The driver of a small flying toy car is shown only by a helmet with a visor, facing the nose, of which 200,000 are needed a year. It stands on a cockpit floor 38.5 mm above the ground, which has two 2 mm holes on the centre line, 4.4 mm ahead of and behind the helmet's axis, through 1.6 mm of plastic. The cockpit is about 17.6 mm wide at its floor and its rim beside the helmet is 43.3 mm up; the whole car must stay below 65 mm. The helmet has no work to do beyond looking right, weighing little and staying on when the car tumbles from half a metre.

A helmet has to look smooth and glossy, so I mould it in ABS. It is a hollow dome of 8 mm radius with a wall of about 1 mm, open at the bottom, which saves weight and avoids the deep sink marks of a solid one. Its sides run straight down to the cockpit floor, about 16 mm across, and its top is at 54 mm.

The visor is a band that stands up to 0.6 mm proud over 170 degrees of the front. It begins at 43.4 mm, just above the rim beside it, because below that the cockpit has little width to spare. That lower edge is also a natural place for the mould to part.

Two tabs carry the wall on downward, ahead and behind, through the cockpit floor, and are heat-staked below. Each is 0.9 mm thick, 2.8 mm wide and 3.5 mm long before staking, so that 1.9 mm of it stands out under the floor and makes a head of 2 x 3.2 mm. A knock on the helmet goes down its wall to the cockpit floor. Two tabs also keep the helmet from turning.

Pegs of 1.8 mm would suit the floor's two round holes, but spoil the gloss. To come out of the mould they would have to run right up into the roof, where each would be 2.2 mm thick against 1.05 mm, and leave a sink mark on top of the dome. So I ask the cockpit's designer to replace the holes with two slots of 1.2 x 3 mm, 7.5 mm ahead of and behind the axis, with their long sides across the car and the floor 1.6 mm thick round them.

CAD program (CadQuery, mm):

```python
"""Helmet."""

import math
import cadquery as cq

ABS_WALL = 0.95
FLOOR_T = 1.6
TAB_W, TAB_L = 2.8, 3.5  # length before staking
SLOT_X = 7.5  # middle of each slot in the floor, 1.2 x 3
HEAD_T, HEAD_W, HEAD_H = 2, 3.2, 0.65  # staked head
SEAT_Z = 38.5
HELMET_Z = 46
HELMET_R = 8
VISOR_Z0, VISOR_Z1, VISOR_ARC = 43.4, 47.6, 170


def tan(degrees):
    return math.tan(math.radians(degrees))


def tab(side, staked):
    """A tab that carries the wall on down through the floor. Its head is staked under the floor; before that, it is a plain end of the same volume."""
    top, seat = SEAT_Z + 0.3, SEAT_Z - FLOOR_T
    end = seat - HEAD_H / 2 if staked else SEAT_Z - TAB_L
    lean, r = (top - end) * tan(0.5), HELMET_R - 0.04
    x0, x1 = HELMET_R - ABS_WALL + 0.02, HELMET_R + 1
    blank = (
        cq.Workplane("XY", origin=(side * (x0 + x1) / 2, 0, end))
        .rect(x1 - x0 - 2 * lean, TAB_W - 2 * lean)
        .workplane(offset=top - end)
        .rect(x1 - x0, TAB_W)
        .loft(ruled=True)
    )
    round_wall = (
        cq.Workplane("XZ")
        .moveTo(0, end - 1)
        .lineTo(r - lean, end - 1)
        .lineTo(r, top + 1)
        .lineTo(0, top + 1)
        .close()
        .revolve(360, (0, 0), (0, 1))
    )
    shank = blank.intersect(round_wall)  # flat inside, round outside like the wall
    if not staked:
        return shank
    head = cq.Workplane("XY", origin=(side * SLOT_X, 0, seat - HEAD_H)).box(
        HEAD_T, HEAD_W, HEAD_H, centered=(True, True, False)
    )
    return shank.union(head)


staked = True

inner = HELMET_R - ABS_WALL
roof = inner - 0.1
c45 = math.cos(math.radians(45))

shell = (
    cq.Workplane("XZ")
    .moveTo(roof, HELMET_Z)
    .lineTo(inner, SEAT_Z)
    .lineTo(HELMET_R - 0.02, SEAT_Z)
    .lineTo(HELMET_R + 0.05, VISOR_Z0)
    .lineTo(HELMET_R, HELMET_Z)
    .threePointArc((HELMET_R * c45, HELMET_Z + HELMET_R * c45), (0, HELMET_Z + HELMET_R))
    .lineTo(0, HELMET_Z + roof)
    .threePointArc((roof * c45, HELMET_Z + roof * c45), (roof, HELMET_Z))
    .close()
    .revolve(360, (0, 0), (0, 1))
)

visor = (
    cq.Workplane("XZ")
    .moveTo(inner + 0.4, VISOR_Z0)
    .lineTo(HELMET_R + 0.65, VISOR_Z0)
    .lineTo(HELMET_R + 0.55, VISOR_Z1 - 0.8)
    .lineTo(HELMET_R + 0.2, VISOR_Z1)
    .lineTo(inner + 0.4, VISOR_Z1)
    .close()
    .revolve(VISOR_ARC, (0, 0), (0, 1))
    .rotate((0, 0, 0), (0, 0, 1), 180 - VISOR_ARC / 2)
)

part = shell.union(visor)
for s in (-1, 1):
    part = part.union(tab(s, staked))  # nothing thick meets the glossy roof

result = part
```
